A pool robot is lifted by a hollow plastic grip, welded together from two halves. At each end an arm is screwed on, and this part, inside the grip, takes the screws. Datum: the end wall's inner face, midway between its two holes; z outward, y up.

- End wall 2.5 mm thick, with 9.6 mm holes at y ±7. The weld seam runs through the middle of both holes.
- Arm: lies on the wall's outside, with recesses 9.6 wide and 1.3 deep over the holes.
- Screws: two 4.2 mm thread-forming, entering from the arm, tips at z -10.
- Another wall stands at z -13.1. Between them, 48 mm across and y -20 to 27 is free.
- An air hole of 2.5 mm at y 21.6 must stay open.
- Load: 100 N along y, in lifting. Chlorinated water.
- 40,000 a year.

The seam splits both holes, so screws driven into the grip itself would force its halves apart. A separate anchor avoids that: it is laid in one half before welding and can't come out afterwards.

Two bosses of 9.2 mm pass through the end wall and stand 1.1 mm into the arm's recesses. If the clamped joint slips, they share the 100 N with the screws; alone they would bear on the arm at about 5 MPa. They stop 0.2 mm short of the recess floors, so the screws clamp arm and wall together.

A plate of 34 x 36 mm, 3 mm thick, spreads the pull over the wall's inside. Its top edge stays just below the air hole, and its face follows the slight draft of both wall halves. Backward, the bosses reach to 0.5 mm from the inner wall, which backs the anchor while the screws are driven.

Glass-filled polypropylene holds thread-forming screws well in water. The part is injection moulded, and pins core the pilot holes right through from the screws' side.

The part in build123d (millimetres):

```python
"""Grip anchor. Trapped in the grip's end; takes the arm's screws. The face z = 0 bears inside the end wall.
Here y counts from the handle's pivot, so the brief's datum lies at y = 208."""

import math
from build123d import *

DRAFT = 0.6  # usual draft of the mouldings
WALL = 2.5
PILOT = 3.3
BOSS = 9.4
ANCHOR_YS = (201, 215)
ANCHOR, ANCHOR_Y = (34, 36, 10), 210
GRIP_END = 201
ANCHOR_WALL_Y = 184.5


def slope(length, draft=DRAFT):
    return abs(length) * math.tan(math.radians(draft))


def outline(corners, z=0.0, inset=0.0):
    """A closed wire through corners (x, y, radius), anticlockwise, moved inward by inset."""
    points, bends = [Vector(x, y, z) for x, y, _ in corners], []
    for k, p in enumerate(points):
        a, b = (p - points[k - 1]).normalized(), (points[(k + 1) % len(points)] - p).normalized()
        turn = math.atan2(a.cross(b).Z, a.dot(b))
        inward = Vector(-a.Y - b.Y, a.X + b.X).normalized()
        p, way = p + inward * (inset / math.cos(turn / 2)), math.copysign(1, turn)
        r = max(corners[k][2] - way * inset, 0.2) if corners[k][2] else 0
        reach = r * math.tan(abs(turn) / 2)
        bends.append((p - a * reach, p + inward * (way * r * (1 / math.cos(turn / 2) - 1)), p + b * reach))
    edges = []
    for (start, middle, end), following in zip(bends, bends[1:] + bends[:1]):
        if (end - start).length > 1e-6:
            edges.append(Edge.make_three_point_arc(start, middle, end))
        if (following[0] - end).length > 1e-6:
            edges.append(Edge.make_line(end, following[0]))
    return Wire(edges)


def prism(corners, plane, start, end, inset=0.0):
    """An outline on a plane, carried straight along that plane's normal."""
    return Solid.extrude(plane * Face(outline(corners, start, inset)), plane.z_dir * (end - start))


def half_section(*points):
    """Half the section of a round piece, as (radius, z)."""
    return Face(Wire.make_polygon([(r, 0, z) for r, z in points]))


def peg(d, root, tip, draft=DRAFT, lead=0.0):
    """A boss or core pin along z, d across at its tip; lead widens a hole's mouth."""
    r, way = d / 2 + slope(tip - root, draft), math.copysign(1, tip - root)
    mouth = [(r + lead, root), (r, root + way * lead)] if lead else [(r, root)]
    return Solid.revolve(half_section((0, root), *mouth, (d / 2, tip), (0, tip)), 360, Axis.Z)


ALONG_Y = Plane(origin=(0, 0, 0), x_dir=(1, 0, 0), z_dir=(0, -1, 0))  # sketches in x and z

with BuildPart() as anchor:
    with BuildSketch(Plane.XY.offset(-3)):
        with Locations((0, ANCHOR_Y)):
            RectangleRounded(*ANCHOR)
    extrude(amount=3)
    add(prism([(-20, -4, 0), (20, -4, 0), (20, -slope(20), 0), (0, 0, 0), (-20, -slope(20), 0)], ALONG_Y, -250, -170), mode=Mode.INTERSECT)  # follows the wall's draft
    with Locations(*[(0, y) for y in ANCHOR_YS]):
        add([peg(BOSS - 0.2, -1, WALL + 1.1), peg(BOSS - 0.2, -3, ANCHOR_WALL_Y + 1.4 - GRIP_END + WALL)])
        add(peg(PILOT - 0.2, WALL + 1.1, -14, lead=0.4), mode=Mode.SUBTRACT)

result = anchor.part
```
